- Job: pass the thumb's push to a pipette's piston, and turn to set its volume, 0.5 mm a turn over 18 turns plus one at each end.
- Heights from its lower face, in mm. The piston's conical end, 3.4 across, centres 1.2 deep in that face.
- The lower end slides in and turns a hexagon socket, 6.74 across flats at its closest.
- A nut with a 9 mm long M4 × 0.5 thread works anywhere between 15 and 34. The spindle enters through this thread from below.
- A knob with a 2.56 mm square hole sits on a shoulder at 49.5, under an M2.5 nut at 56.5–58.5.
- A swivelling cap, bore 2.02, rests on the top at 63.
- 50 N axial, 40 N mm of torque. Indoor air, ethanol vapour. Yearly need: 100,000.

A hexagon head on a thin stem is a cold-heading shape, and at 100,000 a year heading saves the bar that turning would cut away. The material is 304, passivated, with both threads rolled. The plain shank is therefore left at 3.675 mm, the pitch diameter.

The head is 6.5 mm across flats and 3 mm high, free to slide in its socket. A conical dimple centres the piston.

Everything above the thread must pass the nut, whose bore is about 3.46 mm. The 2.6 mm square would measure 3.68 mm over its corners, so they are rounded to 3.4 mm. It is 0.04 mm over the knob's hole, a push fit. At 40 N mm the square sees about 40/(0.208 × 2.6³) = 11 MPa.

The pivot is 1.9 mm across: 50 N gives 18 MPa. Its end narrows to a 1 mm flat, so the cap rubs at a small radius and passes on little twist.

The model, in CadQuery:

```python
"""Spindle."""

import math

import cadquery as cq

SPINDLE_D = 4
LEAD = 0.5
HEX_AF = 6.5
HEX_HEIGHT = 3
SOCKET = 1.2
THREAD_FROM = 10
SPINDLE_LENGTH = 63
SQUARE_AF, SQUARE_D, SQUARE_FROM, SQUARE_TO = 2.6, 3.4, 49.5, 55.5  # along the spindle; it passes through the adjustment nut's thread
STUD_D, STUD_PITCH, STUD_FROM, STUD_TO, PIVOT_D = 2.5, 0.45, 56, 59.2, 1.9
SHANK_D, STUD_BLANK = SPINDLE_D - 0.65 * LEAD, STUD_D - 0.65 * STUD_PITCH
PIVOT_PROFILE = [(STUD_TO, PIVOT_D / 2), (SPINDLE_LENGTH - 0.25, PIVOT_D / 2), (SPINDLE_LENGTH, 0.5), (SPINDLE_LENGTH, 0)]
SOCKET_PROFILE = [(SOCKET, 0), (SOCKET, 0.7), (0, 1.7)]


def turned(*corners):
    """Revolves an outline of (x, radius) about X."""
    return cq.Workplane("XY").polyline(corners).close().revolve(360, (0, 0, 0), (1, 0, 0))


square = (
    cq.Workplane("YZ", origin=(SQUARE_FROM, 0, 0))
    .rect(SQUARE_AF, SQUARE_AF)
    .extrude(SQUARE_TO - SQUARE_FROM)
    .intersect(
        cq.Workplane("YZ", origin=(SQUARE_FROM, 0, 0))
        .circle(SQUARE_D / 2)
        .extrude(SQUARE_TO - SQUARE_FROM)
    )
)
shank = turned((HEX_HEIGHT, 0), (HEX_HEIGHT, SHANK_D / 2), (THREAD_FROM, SHANK_D / 2), (THREAD_FROM, SPINDLE_D / 2),
               (SQUARE_FROM, SPINDLE_D / 2), (SQUARE_FROM, 0))
stud = turned((SQUARE_TO, 0), (SQUARE_TO, STUD_BLANK / 2), (STUD_FROM, STUD_BLANK / 2), (STUD_FROM, STUD_D / 2), (STUD_TO, STUD_D / 2), *PIVOT_PROFILE)

result = (
    cq.Workplane("YZ")
    .polygon(6, HEX_AF / math.cos(math.radians(30)))
    .extrude(HEX_HEIGHT)
    .union(shank)
    .union(square)
    .union(stud)
    .cut(turned((0, 0), *SOCKET_PROFILE))
)
```
